Design the fixed jaw of long-nose locking pliers that grip pins, 4 mm flat work and 10 mm bars, and cut wire; x runs back from the tip along the bite line, y into this jaw. Its tail is held in a steel channel 6.2 mm wide inside with 2.6 mm corners, whose inner back lies at y = 12.5, 11.4 and 9.7 at x = 55, 65 and 73, and whose walls are dimpled 0.6 mm inwards at (58.5, 3.1). The moving jaw turns about (69.7, 0.6) on an eye of 5.5 mm radius and brings up 90 degree teeth of 1.43 mm pitch, first root at x = 1.07, coarse teeth from x = 33 and a blade from x = 47.5 to 56.3; the tip takes 2,000 N outwards, must pass a 6 mm wide opening and reach 40 mm into a 10 mm slot, and 200,000 are needed yearly.

The slim tip decides the steel. Nine millimetres back, the nose is 5.5 mm wide and 4.1 mm deep over the tooth root, so 2,000 N bends it at about 1,200 MPa. I forge it in 42CrMo4 and harden it to 50 HRC, but only after brazing, since copper flows near 1,100 °C and that heat would soften it again.

The nose widens from 4.5 to 9.5 mm. Its fine teeth start half a pitch from the other jaw's, so the rows mesh, and their roots have R0.3. The face leans 1.8 degrees, which, with the same lean opposite, brings the faces parallel near 4 mm. Six coarse teeth line a pocket for bars.

Opposite the blade is a flat anvil about 2.6 mm wide. It stands 0.33 mm back at its front so that the tips meet first, and its foot has R1.

The tang is 6.16 mm thick and follows the channel's back, which leaves 0.02 mm for a copper braze. A socket clears the eye by 0.5 mm. Teeth and cutter are broached straight across.

The model, in CadQuery:

```python
"""Fixed jaw."""

from math import cos, radians, tan
import cadquery as cq

JAW_PIN = (0, 0)
TIP, BITE_ANGLE = (-69.3, -7.3), 5.5
TIP_W, NOSE_L = 4.5, 45.5
PLATE, ROOT_W = 6, 9.5
FLANK_SLOPE = (ROOT_W - TIP_W) / 2 / NOSE_L
DRAFT, PLATE_EDGE_R, NOSE_EDGE_R = 5, 1, 1
FINE_PITCH, FINE_COUNT, FACE_ANGLE, TIP_GAP, ROOT_R = 1.43, 21, 1.8, 0.02, 0.3
MESH = 0.35  # how far the upper teeth reach over the line of the bite at the tips
COARSE_FIRST, COARSE_PITCH, COARSE_COUNT = 33, 2.15, 6
POCKET_X, POCKET_DEPTH, POCKET_R = 40.3, 3.4, 20
CUTTER_FROM, CUTTER_TO, SHOULDER_X = 47.5, 56.3, 55
NOTCH_R = 1  # in the corner that clamping pulls open, at the cutter's foot
ANVIL_W = 2.4
ANVIL_H = 4.3
CUTTER_GAP = 0.33  # of the anvil at its front: a wedge that shuts all along once the empty tips carry 900 N
THROAT_TO, THROAT_GAP, BITE_STOCK, PLATE_FROM = 64.2, 0.5, 0.8, 32
SOCKET_X, SOCKET_Y, TANG_TO, CROWN_Y = 63.7, 6.6, 73.1, 14
TANG_BACK = [(SHOULDER_X - 1, SOCKET_Y, 0), (TANG_TO, SOCKET_Y, 0), (TANG_TO, CROWN_Y, 0), (SHOULDER_X - 1, CROWN_Y, 0)]
FIXED_BROW = (38, 10.7, 0)
FIXED_NOSE = [(0, -BITE_STOCK, 0), (NOSE_L, -BITE_STOCK, 0), (NOSE_L, 7.6, 7), FIXED_BROW, (0, 2.7, 0)]
BROW_SLOPE = (CROWN_Y - FIXED_BROW[1]) / (SHOULDER_X - FIXED_BROW[0])
FIXED_PLATE = [(PLATE_FROM, -BITE_STOCK, 0), (70, -BITE_STOCK, 0), (70, CROWN_Y + (70 - SHOULDER_X) * BROW_SLOPE, 0),
               FIXED_BROW, (PLATE_FROM, 7, 0)]
SOCKET = [(SOCKET_X, -3, 0), (75, -3, 0), (75, SOCKET_Y, 0), (SOCKET_X, SOCKET_Y, 5.8)]
SHOULDER = [(SHOULDER_X, 10.6, 0), (85, 6.2, 0), (85, 20, 0), (SHOULDER_X, 20, 0)]  # its lower side runs through (70, 8.4)
SHEET = 2
SIDE_PLAY, BRAZE_GAP = 0.1, 0.02  # a side: the moving jaw's play, and the gap that copper fills round the tang
FORK_HALF = PLATE / 2 + SIDE_PLAY + SHEET
TANG_T = 2 * (FORK_HALF - SHEET - BRAZE_GAP)
BACK_R = 4.6
DIMPLE_AT, DIMPLE_R, DIMPLE_DEPTH = (-11.4, 1.4), 3, 0.6
FIXED_FORM = [(-20, 0, 0), (9, 0, 0), (9, 10.6, 0), (-6, 12.4, 80), (-20, 12.5, 0)]  # the handle's channel round the tang
JAWS = cq.Location((*TIP, 0), (0, 0, 1), BITE_ANGLE)


def on_jaw(point):
    """A point measured from the moving jaw's pivot, x back along the handle, turned into the jaw's own x and y from the tip."""
    return (JAWS.inverse * cq.Location((*point, 0))).toTuple()[0][:2]


def profile(corners):
    """A closed outline through corners (x, y, radius), ready to extrude."""
    face = cq.Face.makeFromWires(cq.Wire.makePolygon([cq.Vector(x, y, 0) for x, y, _ in corners], close=True))
    for x, y, radius in corners:
        if radius:
            corner = min(face.Vertices(), key=lambda v: (v.Center() - cq.Vector(x, y, 0)).Length)
            face = face.fillet2D(radius, [corner])
    return cq.Workplane("XY").add(face.outerWire()).toPending()


def bite():
    """What is cut from the upper jaw: 90 degree teeth with round roots, fine along the face and coarse round the pocket,
    then cutter and throat."""
    roots = [(x := (i + 1.25) * FINE_PITCH, FINE_PITCH / 2 - MESH + x * tan(radians(FACE_ANGLE))) for i in range(FINE_COUNT)]
    roots += [(x := COARSE_FIRST + i * COARSE_PITCH, POCKET_DEPTH - (x - POCKET_X) ** 2 / (2 * POCKET_R)) for i in range(COARSE_COUNT)]
    line = [(-1, TIP_GAP, 0), (roots[0][0] - roots[0][1] + TIP_GAP, TIP_GAP, 0)]
    for (x0, y0), (x1, y1) in zip(roots, roots[1:]):
        line += [(x0, y0, ROOT_R), ((x0 + x1 + y0 - y1) / 2, (y0 + y1 - x1 + x0) / 2, 0)]
    x, y = roots[-1]
    crest, pivot = y - COARSE_PITCH / 2, on_jaw(JAW_PIN)[0]
    line += [(x, y, ROOT_R), (x + COARSE_PITCH / 2, crest, 0), (CUTTER_FROM - crest, crest, NOTCH_R),
             (CUTTER_FROM, CUTTER_GAP, 0), (CUTTER_TO, CUTTER_GAP * (pivot - CUTTER_TO) / (pivot - CUTTER_FROM), 0),
             (CUTTER_TO + THROAT_GAP, THROAT_GAP, 0), (THROAT_TO, THROAT_GAP, 0),
             (THROAT_TO, -2 * BITE_STOCK, 0), (-1, -2 * BITE_STOCK, 0)]
    return profile(line).extrude(ROOT_W, both=True)


def drafted(corners, height):
    return profile(corners).extrude(height, taper=DRAFT)


def relief(corners, height):
    """A pocket with drafted walls, of the given outline at its floor on the parting plane."""
    top = profile(corners).offset2D(height * tan(radians(DRAFT)), "intersection")
    return top.extrude(-height, taper=DRAFT).translate((0, 0, height))


def channel(form, half, radius, wall):
    """The upper half of the solid within a channel's inner face."""
    return (
        profile(form)
        .offset2D(-wall, "intersection")
        .extrude(half - wall)
        .faces(">Z")
        .edges()
        .filter(lambda e: e.Center().y > 8)
        .fillet(radius - wall)
    )


# One side of the jaw's forging: tapered nose, plate and the cutter's bevel
flank = (
    drafted(FIXED_NOSE, ROOT_W / 2 + 1)
    .intersect(
        cq.Workplane("XZ")
        .polyline([(-1, -1), (NOSE_L + 1, -1),
                   (NOSE_L + 1, TIP_W / 2 + (NOSE_L + 1) * FLANK_SLOPE), (-1, TIP_W / 2 - FLANK_SLOPE)])
        .close()
        .extrude(30, both=True)
    )
    .faces(">Z")
    .edges()
    .filter(lambda e: e.Center().y > POCKET_DEPTH and e.Center().x < PLATE_FROM)
    .fillet(NOSE_EDGE_R)
)

plate = (
    drafted(FIXED_PLATE, TANG_T / 2)
    .cut(relief(SOCKET, TANG_T / 2))
    .cut(relief(SHOULDER, TANG_T / 2))
    .faces(">Z")
    .edges()
    .filter(lambda e: e.Center().y > 8)
    .fillet(PLATE_EDGE_R)
)

bevel = (
    cq.Workplane(cq.Plane(origin=(CUTTER_TO, 0, 0), xDir=(0, 1, 0), normal=(1, 0, -tan(radians(DRAFT)))))
    .polyline([(-1, ANVIL_W / 2), (0, ANVIL_W / 2), (2 * ANVIL_H, PLATE - ANVIL_W / 2), (-1, PLATE)])
    .close()
)
bevel = cq.Solid.extrudeLinear(bevel.val(), [], cq.Vector(-(CUTTER_TO - NOSE_L + 1), 0, 0))

# The tang fills the handle's channel, so that the braze runs over its back as well as its sides
inside = channel(FIXED_FORM, FORK_HALF, BACK_R, SHEET + BRAZE_GAP).val().moved(JAWS.inverse)
tang = drafted(TANG_BACK, TANG_T / 2).intersect(cq.Workplane(obj=inside))

# pit for the handle's dimple
pit = cq.Workplane("XY").sphere(DIMPLE_R).translate((*on_jaw(DIMPLE_AT), FORK_HALF - SHEET - DIMPLE_DEPTH + DIMPLE_R))

half = tang.union(plate.cut(cq.Workplane(obj=bevel)).union(flank)).cut(pit)

result = half.mirror("XY", union=True).cut(bite())
```
